We need the rear lid for a drone's gimbal camera, 100 a year. It closes the case and carries everything inside, so that the modules can be fitted and wired on the bench.

Origin: the middle of the case's back face, which is 108 mm wide (x) and 72 mm high (y), with 3 mm corners. The case has M3 threads at x = ±50.5, y = ±32.5. The modules stand on the lid's inside and have M3 threads 6 mm deep: the zoom camera (110 g) at x = 22, y = ±11.5; the thermal camera (45 g) at x = -30, y = ±8; the controller (22 g) at x = -36 and -16, y = 24.

The case tilts about a level axis 29 mm in front of its back face. A fixed bar passes 51 mm behind that axis, and the lid must clear it at every angle. Rain and spray are usual.

The lid is a flat plate, since every module already has its own threads and a flat face to stand on. I cut it by laser from 2 mm 6061-T6, to the outline of the case, and anodise it.

Thickness is the one real choice. As the camera tilts, the lid's upper and lower edges swing on a radius of √(31² + 36²) = 47.5 mm, which leaves 3.5 mm to the bar. The button heads of the screws stay inside that too. A 2 mm plate also lets an M3 x 6 screw reach 4 mm into a module without touching the bottom of its thread. With only 177 g to carry, the plate needn't be thicker, and it weighs about 42 g.

It has ten plain holes of 3.4 mm: four for the case and two for each module. There are no countersinks or bends, so nothing is left to do after the laser but tumbling and anodising.

Fitted dry, the lid wouldn't keep out rain: it would meet the case metal to metal, and the six module holes leave 0.2 mm round their screws, through which water could creep past the modules' faces into the case. So it is fitted with a 1 mm bead of neutral-cure silicone round the case's rim, inside the four case screws, and a smear of the same under the heads of the six module screws. The silicone gets a day to cure before the camera goes out. Whoever opens the case cleans off the old bead and lays a new one.

CAD program (CadQuery, mm):

```python
"""Camera lid. z points into the case: z = 0 is the lid's outer face, and the case's back face lies at z = 2.
It is fitted with silicone round the case's rim and under the heads of the six module screws."""

import cadquery as cq

SIDES = (1, -1)
QUARTERS = [(1, 1), (-1, 1), (-1, -1), (1, -1)]
CLEAR = {3: 3.4, 4: 4.5, 5: 5.5, 6: 6.6, 8: 9}
CAMERA = (108, 58, 72)
LID_T = 2
WINDOWS = [(22, 46), (-30, 32)]
LID_SCREWS = [(50.5 * a, 32.5 * b) for a, b in QUARTERS]
STABILISER_AT = (-26, 24)

CORE_SCREWS = [[(x, s * d / 4) for s in SIDES] for x, d in WINDOWS]
STABILISER_SCREWS = [(STABILISER_AT[0] + s * 10, STABILISER_AT[1]) for s in SIDES]

lid = (
    cq.Workplane("XY")
    .box(CAMERA[0], CAMERA[2], LID_T, centered=(True, True, False))
    .edges("|Z")
    .fillet(3)
    .faces(">Z")
    .workplane(origin=(0, 0, 0))
    .pushPoints([*LID_SCREWS, *CORE_SCREWS[0], *CORE_SCREWS[1], *STABILISER_SCREWS])
    .hole(CLEAR[3])
)

result = lid
```
